A servo motor at the back of a robot arm has to drive the deepest of three gears that sit in a row on one axis, 85 mm from its own. Measured from the motor's flange, the driven gear (44 teeth, module 2.5) lies at 75 to 93 mm; in front of it are gears 115 mm across at 50 to 68 mm and 125 mm across at 25 to 43 mm, which this pinion must pass, and the motor can be moved only 12 mm aside while it goes in. The motor's shaft is 24.03 mm across from 8 to 50 mm, with an 8 mm key, and gives 30 N m at peak and up to 4,700 rpm. The pinion runs in oil; 800 a year.

Reach is the difficulty: the teeth must sit well beyond the end of the motor's shaft. So the pinion is 85 mm long, with its 16 mm of teeth at the far end of a slim hub.

The centre distance leaves 24 teeth, 65 mm over the tips. Moved 12 mm aside, they pass the largest gear with 97 − 62.5 − 32.5 = 2 mm to spare. In place, the 38 mm hub clears it by 85 − 62.5 − 19 = 3.5 mm.

The material is 16MnCr5: turned, broached, hobbed, case hardened, with bore and flanks ground. The 24 mm bore is a press fit on 42 mm of shaft. At 77 MPa it holds 0.12 × 77 × π/2 × 24² × 42 = 350 N m, and the key backs it up.

The teeth's 1,060 N acts 77 mm from where the shaft enters the hub and bends the shaft there with 60 MPa, which is the price of the long reach.

The part in FreeCAD (millimetres):

```python
"""A4 pinion, for the deepest gear. z = 0 is the hub's end, 8 mm beyond the motor's flange; z runs on toward the teeth."""

import math
import FreeCAD as App
import Part
from FreeCAD import Vector


def polar(radius, angle):
    return radius * math.cos(math.radians(angle)), radius * math.sin(math.radians(angle))


ARM_REAR = -197
MOTOR_PLATE_T = 20
WRIST_MODULE = 2.5
WRIST_FACE = 18
PINION_FACE = 16
BACKLASH = 0.04  # off each tooth, whose flanks are ground after hardening


def teeth(module, count):
    """An involute wheel's outline, 20 degrees, with a tooth on +x."""
    pitch_r = module * count / 2
    base, root, tip = pitch_r * math.cos(math.radians(20)), pitch_r - 1.25 * module, pitch_r + module

    def involute(r):
        angle = math.acos(base / max(r, base))
        return math.tan(angle) - angle

    def half(r):
        return math.degrees((math.pi * module - 2 * BACKLASH) / (4 * pitch_r) + involute(pitch_r) - involute(r))

    def at(r, side, tooth):
        return Vector(*polar(r, 360 * tooth / count + side * half(r)), 0)

    def spline(points):
        curve = Part.BSplineCurve()
        curve.interpolate(points)
        return curve.toShape()

    low, edges = max(root, base), []
    radii = [low + (tip - low) * f for f in (0, 0.15, 0.4, 0.7, 1)]
    for k in range(count):
        if low > root:
            edges.append(Part.LineSegment(at(root, -1, k), at(low, -1, k)).toShape())
        edges.append(spline([at(r, -1, k) for r in radii]))
        edges.append(Part.Arc(at(tip, -1, k), at(tip, 0, k), at(tip, 1, k)).toShape())
        edges.append(spline([at(r, 1, k) for r in radii[::-1]]))
        if low > root:
            edges.append(Part.LineSegment(at(low, 1, k), at(root, 1, k)).toShape())
        edges.append(Part.Arc(at(root, 1, k), at(root, 0, k + 0.5), at(root, -1, k + 1)).toShape())
    return Part.Face(Part.Wire(edges))


SHAFT_SHOULDER = 8
WRIST_MOTOR_X = ARM_REAR - MOTOR_PLATE_T

count = 24
x = -142
length = x + WRIST_FACE - WRIST_MOTOR_X - SHAFT_SHOULDER
hub = 38
bore = 24
key_w = 8
key_proud = 3.3
edge = 0.5

outline = teeth(WRIST_MODULE, count)
outline.translate(Vector(0, 0, length - PINION_FACE))
spur = outline.extrude(Vector(0, 0, PINION_FACE))

# The hub ends inside the toothed rim
spur = spur.multiFuse([
    Part.makeCone(hub / 2 - edge, hub / 2, edge),
    Part.makeCylinder(hub / 2, length - 2 - edge, Vector(0, 0, edge)),
]).removeSplitter()

# Bore, with both ends broken
r = bore / 2
spur = spur.cut(Part.makeCylinder(r, length))
spur = spur.cut(Part.makeCone(r + edge, r, edge))
spur = spur.cut(Part.makeCone(r, r + edge, edge, Vector(0, 0, length - edge)))

# Keyway, toward +x
spur = spur.cut(Part.makeBox(r + key_proud, key_w, 600, Vector(0, -key_w / 2, -300)))

result = spur.removeSplitter()
Part.show(result)
```
